Each of the gripper's two driven fingers is a pair of parallel steel bars. At the gear end, the gear between them holds the bars apart. At the jaw end nothing does yet, and a side load could push them together and make the jaw bind. Please design what keeps them apart.

The bars' inner faces are 26 mm apart, 13 mm each side of the finger's middle. An 8 mm pin runs through both bars there and carries the jaw, which turns about it by 80 degrees. The bars' ends are rounded to a 10 mm radius about the pin. The jaw is open round them, so stay within that radius. The grip's 420 N goes from pin to bars directly; you only see the squeeze. Grit and water get in. There are two fingers on a robot, 24 pieces a year.

The pin is there already, so the simplest answer is a sleeve round it that fills the gap. It is 26 mm long, the distance between the bars, with both ends faced square.

The bore is 8.1 mm. The pin passes freely and the sleeve can turn with either part, so it never adds friction to the jaw.

The outside is 14 mm, well inside the bars' 20 mm ends, and gives a 3 mm wall. Inside their chamfers the end faces have about 68 mm². Even 1 kN of squeeze would make only 15 MPa, so S235 is ample. It is turned from bar, chamfered at the ends and zinc-plated against rust.

The part in build123d (millimetres):

```python
"""Finger sleeve."""

import math
from build123d import *

JAW_GEAR_FACE = 26
FINGER_PIN = 8
LEAD_IN = 0.5


def outline(*corners):
    """A face through corners (x, y) or (x, y, radius)."""
    edges, ends = [], []
    for before, corner, after in zip(corners[-1:] + corners[:-1], corners, corners[1:] + corners[:1]):
        p = Vector(corner[:2])
        u, v = (Vector(before[:2]) - p).normalized(), (Vector(after[:2]) - p).normalized()
        r, half = corner[2] if len(corner) > 2 else 0, math.acos(max(-1, min(1, u.dot(v)))) / 2
        ends.append((p + u * (r / math.tan(half)), p + v * (r / math.tan(half))))
        if r:
            edges.append(Edge.make_three_point_arc(ends[-1][0], p + (u + v).normalized() * (r / math.sin(half) - r), ends[-1][1]))
    edges += [Edge.make_line(a[1], b[0]) for a, b in zip(ends, ends[1:] + ends[:1]) if (a[1] - b[0]).length > 1e-6]
    face = Face(Wire(edges))
    return face if face.normal_at().Z > 0 else -face


def spun(*points):
    """The solid of a half section (r, z[, radius]) about z."""
    return Solid.revolve(Plane.XZ.location * outline(*points), 360, Axis.Z)


def turned(outside, bore=(), z=0, edge=LEAD_IN):
    """Revolves steps (diameter, length) from z upward, outside and bore alike; every corner that stands out gets a lead-in chamfer."""
    def flank(steps):
        points, at = [], z
        for d, length in steps:
            points += [Vector(d / 2, at), Vector(d / 2, at + length)]
            at += length
        return points
    total = sum(length for _, length in outside)
    bore = [*bore[:-1], (bore[-1][0], total - sum(length for _, length in bore[:-1]))] if bore else [(0, total)]
    points, section = flank(outside) + flank(bore)[::-1], []
    for a, p, b in zip(points[-1:] + points[:-1], points, points[1:] + points[:1]):
        sharp = p.X > 0 and (p - a).cross(b - p).Z > 0 and min((p - a).length, (b - p).length) > 2.5 * edge
        section += [p + (a - p).normalized() * edge, p + (b - p).normalized() * edge] if sharp and edge else [p]
    add(spun(*[(p.X, p.Y) for p in section]))


d = 14
bore = FINGER_PIN + 0.1
length = JAW_GEAR_FACE

with BuildPart() as part:
    turned([(d, length)], [(bore, 0)])

result = part.part
```
